Background: this is the front of a waisted, round robot cabin, and a stereo camera looks out through it.

Datum: floor level on the cabin's axis, front toward −y.
- Skin: turned, its profile an arc through radius 235 at 287 high, 217 at 630 and 225 at 895.
- Side shells: edges at x ±154 at 287 high and ±138 at 470, meeting in an arch 862 high at y 0. They lap behind.
- A rear frame meets it at y 0 above the arches. A cap sits on a plane 885 high on the axis, rising 2.5 degrees to the front.
- Camera: 124 x 29 mm, looking 30 degrees down. Its line of sight leaves the cabin near y −194, 875 high, through a clear area of 120 x 15. A separate dark window goes behind.
- Inner frame, screws from inside: x ±80, y −195, 388 high; and x ±118, y −166, 864 high.
- Trolley knocks, damp wiping, no screws in view. 2,000 a year.

Behind an upright wall, a camera that looks 30 degrees down would need a taller window and would look through it at a slant. The skin therefore sinks into a scoop, 184 x 75 mm at its mouth. The scoop's floor stands square to the camera's view and has a slot for the clear area. The window is bonded behind it. The rim is rounded to 4 mm.

The slot is cut level, the way the shell is drawn, through the leaning 3 mm floor, so at the back it lies 3 x tan 30° = 1.7 mm lower along the floor. With only 0.5 mm to spare all round, a slot 16 mm high would hide the top 1.2 mm of the 15 mm clear height behind its upper back edge. The upper edge therefore lies 1.7 mm further up the floor, which makes the slot 17.7 mm high. Its round ends grow with it, to 122.7 mm overall. That leaves 0.5 mm above the clear area at the back and 0.5 mm below it at the front, for paint and moulding tolerance.

The shell is moulded in ABS with a 3 mm wall, drawn forward and painted. Stopping at the side shells' edges avoids the tall walls without draft that a full half drum would have at its sides.

Four bosses run inward from the skin to the frame, so every screw is driven from inside. Between the lower and upper pair lie almost 480 mm of free skin. Five hoop ribs, 5 mm high, stiffen it against knocks.

The model, in CadQuery:

```python
"""Front shell."""

import math
import cadquery as cq

WALL = 3
SEAM = 0.6
DRAFT, FINE_DRAFT = 1, 0.6
FAR = 300
CABIN_Z, CABIN_R = 287, 235
WAIST_Z, WAIST_R = 630, 217
SHOULDER_Z = 895
SHOULDER_R = 225
CAP_BAND, CAP_SEAM_TILT = 10, 2.5
TOP_Z = 940
ARCH_Z = 862
ARCH_GAP = 1.6
FRONT_SEAM = ((154, CABIN_Z), (138, 470))
REAR_SEAM = ((184, CABIN_Z), (160, 530))
SCOOP_W, SCOOP_H, SCOOP_Z, SCOOP_BLEND_R = 184, 75, 850.5, 4
SCOOP_FLOOR_W, SCOOP_FLOOR_H = 130, 24
EYE_W, EYE_H, EYE_Y, EYE_Z, EYE_TILT = 120, 15, -194, 875, 30
BOSS_D, BOSS_HOLE = 8.4, 3.2
RIB_T, RIB_H = 1.8, 5
SHELL_RIB_ZS = (440, 520, 620, 700, 770)
FLOOR_FLANGE = 195
LOW_BOSS = 80
LOW_BOSS_Z = 388
FRONT_BOSS = (118, -166)
HIGH_BOSS_Z = 864
SIDES = (-1, 1)


def slope(degrees):
    return math.tan(math.radians(degrees))


SEAM_LEAN, EYE_LEAN = math.radians(CAP_SEAM_TILT), math.radians(EYE_TILT)
SEAM_PLANE = cq.Plane((0, 0, SHOULDER_Z - CAP_BAND), (1, 0, 0), (0, math.sin(SEAM_LEAN), math.cos(SEAM_LEAN)))
EYE_PLANE = cq.Plane((0, EYE_Y, EYE_Z), (1, 0, 0), (0, -math.cos(EYE_LEAN), -math.sin(EYE_LEAN)))


def on_arc(points, z):
    """The first coordinate at height z of the arc through three points."""
    a, b, c = (complex(*p) for p in points)
    w = (c - a) / (b - a)
    centre = a + (b - a) * (w - abs(w) ** 2) / (w - w.conjugate())
    return centre.real + math.copysign(math.sqrt(abs(a - centre) ** 2 - (z - centre.imag) ** 2), b.real - centre.real)


def front_half(gap=SEAM / 2):
    depth = FAR - 10 - gap
    return cq.Workplane(origin=(-FAR, -gap - depth, -10)).box(2 * FAR, depth, 4 * FAR + 10, centered=False)


def cabin_r(z):
    return on_arc(((CABIN_R, CABIN_Z), (WAIST_R, WAIST_Z), (SHOULDER_R, SHOULDER_Z)), z)


def cabin_depth(x, z, inset=0):
    return math.sqrt((cabin_r(z) - inset) ** 2 - x ** 2)


def cabin_body(inset):
    """The waisted drum. The outer one has a bevelled hem; inner ones run past it."""
    low, high = CABIN_Z - 10 * bool(inset) - inset, TOP_Z + inset
    foot, waist, top = [(cabin_r(z) - inset, z) for z in (low, WAIST_Z, high)]
    return (
        cq.Workplane("XZ")
        .moveTo(*foot)
        .threePointArc(waist, top)
        .lineTo(0, high)
        .lineTo(0, low + 1)
        .lineTo(foot[0] - 8, low + 1)
        .close()
        .revolve(360, (0, 0, 0), (0, 1, 0))
    )


def arch_outline(x, grow):
    """The left side shell's edge, seen from the side."""
    line = []
    for step in range(-12, 13):
        z = ARCH_Z - (step / 12) ** 2 * (ARCH_Z - CABIN_Z + 6)
        seam = (*(FRONT_SEAM if step < 0 else REAR_SEAM), (cabin_r(ARCH_Z), ARCH_Z))
        line.append(cq.Vector(math.copysign(cabin_depth(on_arc(seam, z), z), step) if step else 0, z))
    ways = [(line[min(k + 1, 24)] - line[max(k - 1, 0)]).normalized() for k in range(25)]
    points = [p + cq.Vector(-w.y, w.x) * grow for p, w in zip(line, ways)]
    return cq.Workplane("YZ", origin=(x, 0, 0)).spline(points, parameters=list(range(25))).close().val()


def arch(side):
    """The room of a side shell; it narrows outward, and is true to size half way."""
    return cq.Solid.makeLoft(
        [arch_outline(side * x, ARCH_GAP / 2 + (180 - x) * slope(DRAFT)) for x in (110, 290)], True
    )


def slot_sides(width, height, y=0):
    """The four sides of a slot in order, each as nine points."""
    r = height / 2
    c = width / 2 - r
    sides = []
    for s in (1, -1):
        sides.append([(s * c * (1 - k / 4), y + s * r) for k in range(9)])
        turns = [math.pi * k / 8 for k in range(9)]
        sides.append([(-s * (c + r * math.sin(t)), y + s * r * math.cos(t)) for t in turns])
    return sides


def scoop(inset):
    """The camera's recess: a bowl that opens from the leaning window face to the skin."""
    floor = slot_sides(SCOOP_FLOOR_W + 1.5 * inset, SCOOP_FLOOR_H + 1.5 * inset)
    mouth = slot_sides(SCOOP_W + 0.2 * inset, SCOOP_H + 1.7 * inset, SCOOP_Z)
    loops = []
    for rise in (0, 0.1, 0.25, 0.45, 0.7, 1):
        edges = []
        for low, high in zip(floor, mouth):
            points = []
            for (u, v), (mx, mz) in zip(low, high):
                a = EYE_PLANE.toWorldCoords((u, v, -inset))
                y = a.y + (-CABIN_R - a.y) * rise
                share = (y - a.y) / (-cabin_depth(mx, mz, inset) - a.y)
                share = 1.8 * share / (1 + 0.8 * share)
                points.append(cq.Vector(a.x + (mx - a.x) * share, y, a.z + (mz - a.z) * share))
            edges.append(cq.Edge.makeSpline(points, parameters=list(range(9))))
        loops.append(cq.Wire.assembleEdges(edges))
    return cq.Solid.makeLoft(loops)


def rib(z):
    """Hoop rib on the inside of the cabin's skin"""
    r = cabin_r(z) - WALL
    return (
        cq.Workplane("XZ")
        .polyline([
            (r - RIB_H, z - RIB_T / 3),
            (r + 2, z - RIB_T * 0.57),
            (r + 2, z + RIB_T * 0.57),
            (r - RIB_H, z + RIB_T / 3),
        ])
        .close()
        .revolve(360, (0, 0, 0), (0, 1, 0))
        .intersect(front_half(185))
    )


def forward_cone(seat, d, length, draft):
    """A round boss or hole that runs forward from its seat; draft widens it."""
    return cq.Solid.makeCone(d / 2, d / 2 + length * slope(draft), length, cq.Vector(*seat), cq.Vector(0, -1, 0))


FRONT_SEATS = [(side * LOW_BOSS, -FLOOR_FLANGE, LOW_BOSS_Z) for side in SIDES]
FRONT_SEATS += [(side * FRONT_BOSS[0], FRONT_BOSS[1], HIGH_BOSS_Z) for side in SIDES]

# Outer skin with the blended scoop
body = cabin_body(0).cut(scoop(0))
rim = body.faces("%TORUS").val().innerWires()[0].Edges()
body = body.newObject(rim).fillet(SCOOP_BLEND_R)

# Seams to the rear shell, the cap and the side shells
body = body.intersect(front_half())
body = body.cut(cq.Workplane(SEAM_PLANE).workplane(offset=-SEAM).circle(2 * FAR).extrude(FAR))
for side in SIDES:
    body = body.cut(arch(side))

# Cavity, less the scoop's wall, the screw bosses and the ribs
cavity = cabin_body(WALL).cut(scoop(WALL))
for seat in FRONT_SEATS:
    cavity = cavity.cut(forward_cone(seat, BOSS_D, 40, FINE_DRAFT))
for z in SHELL_RIB_ZS:
    cavity = cavity.cut(rib(z))
body = body.cut(cavity)

# Pilot holes
for x, y, z in FRONT_SEATS:
    length = cabin_depth(abs(x) + BOSS_HOLE / 2, z, WALL) + y - 0.3
    body = body.cut(forward_cone((x, y, z), BOSS_HOLE, length, -FINE_DRAFT))

# Cut level through the leaning floor, the slot comes out lower at the back, so its upper edge is raised by that drop
drop = WALL * slope(EYE_TILT)
window = cq.Workplane(EYE_PLANE).center(0, drop / 2).slot2D(EYE_W + 1 + drop, EYE_H + 1 + drop).val()
body = body.cut(cq.Solid.extrudeLinear(window, [], cq.Vector(0, 2 * WALL, 0)).translate(cq.Vector(0, -1, 0)))

result = body
```
